- Conductor from a bus plug to a switch contact, 60 A at 600 V, in an enclosed box at up to 40 °C outside.
- Datum: the plug's M5 screw; x towards the near side wall, y up.
- The plug's foot is 20 x 17.5 mm, centred on the datum.
- The switch contact has two M4 screws, 9.5 mm apart across, centred at (-11.5, 34.5).
- An insulating tube of 16.9 mm outside radius surrounds the plug. It has one opening, 20.6 mm wide, on the upper side.
- An earthed screw with a 9 mm washer stands at (20, 27.5): keep 12.7 mm away. The next phase's strap has its edge at x = -51: keep 25.4 mm.
- The opposite outer pole is the mirror image.
- 4,000 a year.

Both joints lie in one plane, so the strap can be flat. Turned over, the same piece then serves the opposite pole. I laser-cut it from 2 mm ETP copper; the outline doesn't need a die.

It is 20 mm wide round the plug and leaves the tube through the 20.6 mm opening. Beyond the tube it sidesteps towards the contact. The outer edge cuts back from y = 10, still inside the tube, to x = 2, which leaves 13.5 mm to the earthed washer. Carried straight up at x = 10 it would leave only 5.5. The inner edge stops at x = -22.5, so the next strap is 28.5 mm away.

The sidestep makes a neck 13.5 mm wide between its rounded corners. That is 27 mm² and 2.2 A/mm² at 60 A. Beside the opening the inner edge, with its corner rounded, stays at least 17.7 mm from the plug's axis, clear of the tube wall. Holes are 5.5 mm for the M5 screw and 4.5 for the M4 pair.

CAD program (build123d, mm):

```python
"""Outer strap."""

from build123d import *

PITCH = 49.5
LINE_Z = 267
TUBE_X, TUBE_DROP = 61, 6.5
BAR_W = 20
STRAP_T = 2
PAD_Z, PAD_PITCH = 295, 9.5  # the two screws of each line contact
LEAF_W = 17.5


def outline(points, r=0):
    """A polygon with rounded corners."""
    with BuildSketch() as shape:
        Polygon(*points, align=None)
        if r:
            fillet(shape.vertices(), r)
    return shape.sketch


def make_strap(points, pad):
    """About the plug contact's screw."""
    with BuildPart() as strap:
        extrude(outline(points, 1.5), STRAP_T, dir=(0, 0, 1))
        Hole(5.5 / 2)
        with Locations(pad), GridLocations(PAD_PITCH, 0, 2, 1):
            Hole(4.5 / 2)
    return strap.part


w, x, y = BAR_W / 2, PITCH - TUBE_X, PAD_Z - LINE_Z + TUBE_DROP

result = make_strap([(-w, -LEAF_W / 2), (w, -LEAF_W / 2), (w, 10), (2, 20), (2, y + 7), (x - 11, y + 7),
                   (x - 11, y - 4), (-17.5, y - 9), (-17.5, 11), (-w, 16.5)], (x, y))
```
